This block joins a pneumatic gripper's saddle to a stop bar and steadies its two jaws; 300 are needed a year. From the centre plane, the underside and the gripper body's front face, the saddle bolts on 26.5 mm behind (M5 at ±35 mm, 3 mm dowels at ±44 mm, all 21.25 mm up), with a 42 mm wide tongue from 13.5 mm behind and 14 mm up, and the stop bar bolts on 20 mm ahead (M5 at ±15.2 and ±35.4 mm, 4.5 mm up, dowels at ±44 mm, 6.75 mm up). Each jaw's rod slides sideways in a 6 × 8 × 10 mm bush, 7 mm ahead and 24 mm up, under 155 N; a 50 mm wide guide reaches down to 29 mm up, the jaw arms sweep from 15.25 mm ahead and 19 mm up, the jaw plates close to ±58 mm, and a key must reach M5 screws at ±15 mm, 21.5 mm behind, from below.

The block has to tie two bolted faces and two bushes together round a gripper that sits in its middle. That makes a U: a 13.5 mm slab with a 20 mm thick cheek on each side, milled from 6061-T6 bar and anodised.

- The channel is 56 mm wide, 3 mm clear of the guide on each side, and its floor lies 0.5 mm below the tongue, so the dowels alone set the height.
- The cheeks stop 14 mm ahead, 1.25 mm short of the arms. The slab runs on beneath them to 20 mm.
- Each bush has a 10 mm deep seat, with a 6.8 mm clearance hole behind it for the rod. Only 2 mm of metal stands above the seat, the thinnest place under the rod's load.
- Two 12 mm notches at the rear let the key through.
- A 29 × 25 mm window in the slab saves about 26 g.

The model, in FreeCAD:

```python
"""Base block."""

import math
import FreeCAD as App
import Part
from FreeCAD import Vector

M5 = (5, 4.2)  # ISO metric coarse: diameter and tap drill
DRILL_POINT = 140
MOUTH = 0.3  # lead-in at threads and fitting holes
EDGE = 0.3  # broken edges
DOWEL_REAMED = 4.9
DOWEL_PRESS = 2.97
REAM_STOCK, REAM_ROOM = 0.2, 0.6  # a dowel hole is drilled so much smaller and deeper
FACE_HOLE_X = 15
FACE_HOLE_Y = 21.5
BASE_W, BASE_H, SLAB_T = 96, 30, 13.5
BASE_FRONT_Y, CHEEK_FRONT_Y, BASE_REAR_Y, CHEEK_GAP = -20, -14, 26.5, 56
BASE_WINDOW_W, BASE_WINDOW_Y, BASE_WINDOW_R = 29, (-13, 12), 4.5
ROD_Y, ROD_Z = -7, 24
BUSH_D, BUSH_L, BUSH_RELIEF_D = 8, 10, 6.8  # wrapped bush 6 x 8 x 10 in H7
# a blind thread: its size, its depth, and the depth of the full drill
SADDLE_TAP, PLATE_TAP = (M5, 9.5, 11), (M5, 6.4, 7.6)  # the plate's threads end short of the window
ACCESS_W = 12  # notches through which the body's screws are reached
BASE_DOWEL_X = 44  # for the saddle behind and the locating plate in front
SADDLE_T = 14.5
SADDLE_GAP = 0.5  # over the slab, so that the dowels alone set its height
SADDLE_SCREW_X = 35
PLATE_SCREW_X = (15.2, 35.4)
PLATE_SCREW_Z = 4.5
SADDLE_FOOT = SLAB_T + SADDLE_GAP
SADDLE_Z = SADDLE_FOOT + SADDLE_T / 2
X = Vector(1, 0, 0)
Y = Vector(0, 1, 0)
SIDES = (1, -1)


def point_length(d):
    return d / 2 / math.tan(math.radians(DRILL_POINT / 2))


def bore(point, normal, d, deep, mouth=0):
    """A flat-bottomed or through hole in the face that looks along normal, with its lead-in."""
    tools = [Part.makeCylinder(d / 2, deep, point, normal * -1)]
    if mouth:
        tools.append(Part.makeCone(d / 2 + mouth, d / 2, mouth, point, normal * -1))
    return tools


def blind_hole(point, normal, d, deep, mouth=0):
    """A hole that ends in the drill's point."""
    tip = Part.makeCone(d / 2, 0, point_length(d), point - normal * deep, normal * -1)
    return bore(point, normal, d, deep, mouth) + [tip]


def tapped_hole(point, normal, tap, mouth=MOUTH):
    (d, core), deep, drilled = tap
    return bore(point, normal, d, deep, mouth) + blind_hole(point, normal, core, drilled)


def dowel_hole(point, normal, d, reamed=DOWEL_REAMED):
    """Reamed for the dowel, with the drill's room for air and chips below."""
    drill = round(d, 1) - REAM_STOCK
    return bore(point, normal, d, reamed, MOUTH) + blind_hole(point, normal, drill, reamed + REAM_ROOM)


PLATE_SCREWS = [side * x for x in PLATE_SCREW_X for side in SIDES]
FRONT_DOWELS = [Vector(side * BASE_DOWEL_X, BASE_FRONT_Y, SLAB_T / 2) for side in SIDES]
REAR_DOWELS = [Vector(side * BASE_DOWEL_X, BASE_REAR_Y, SADDLE_Z) for side in SIDES]

slab = Part.makeBox(BASE_W, BASE_REAR_Y - BASE_FRONT_Y, SLAB_T, Vector(-BASE_W / 2, BASE_FRONT_Y, 0))
cheeks = Part.makeBox(BASE_W, BASE_REAR_Y - CHEEK_FRONT_Y, BASE_H, Vector(-BASE_W / 2, CHEEK_FRONT_Y, 0))
gap = Part.makeBox(CHEEK_GAP, BASE_W, BASE_H, Vector(-CHEEK_GAP / 2, -BASE_W / 2, SLAB_T))
base = slab.fuse(cheeks).cut(gap).removeSplitter()
base = base.makeChamfer(EDGE, [e for e in base.Edges if e.CenterOfMass.z > BASE_H - 0.01])

window = Part.makeBox(
    BASE_WINDOW_W, BASE_WINDOW_Y[1] - BASE_WINDOW_Y[0], SLAB_T, Vector(-BASE_WINDOW_W / 2, BASE_WINDOW_Y[0], 0)
)
upright = [e for e in window.Edges if e.BoundBox.ZLength > SLAB_T / 2]
tools = [window.makeFillet(BASE_WINDOW_R, upright)]
for side in SIDES:
    x, r = side * FACE_HOLE_X, ACCESS_W / 2
    left, right = Vector(x - r, FACE_HOLE_Y, 0), Vector(x + r, FACE_HOLE_Y, 0)
    arc = Part.Arc(left, Vector(x, FACE_HOLE_Y - r, 0), right).toShape()
    sides = Part.makePolygon([right, Vector(x + r, BASE_REAR_Y + r, 0), Vector(x - r, BASE_REAR_Y + r, 0), left])
    notch = Part.Face(Part.Wire([arc] + sides.Edges))
    tools.append(notch.extrude(Vector(0, 0, SLAB_T)))

for face in SIDES:
    point = Vector(face * BASE_W / 2, ROD_Y, ROD_Z)
    tools += bore(point, X * face, BUSH_D, BUSH_L, 0.4)
    tools += bore(point, X * face, BUSH_RELIEF_D, (BASE_W - CHEEK_GAP) / 2)
for x in PLATE_SCREWS:
    tools += tapped_hole(Vector(x, BASE_FRONT_Y, PLATE_SCREW_Z), Y * -1, PLATE_TAP)
for side in SIDES:
    tools += tapped_hole(Vector(side * SADDLE_SCREW_X, BASE_REAR_Y, SADDLE_Z), Y, SADDLE_TAP)
for normal, dowels in ((Y * -1, FRONT_DOWELS), (Y, REAR_DOWELS)):
    for point in dowels:
        tools += dowel_hole(point, normal, DOWEL_PRESS)

for tool in tools:
    base = base.cut(tool)

result = base
Part.show(result)
```
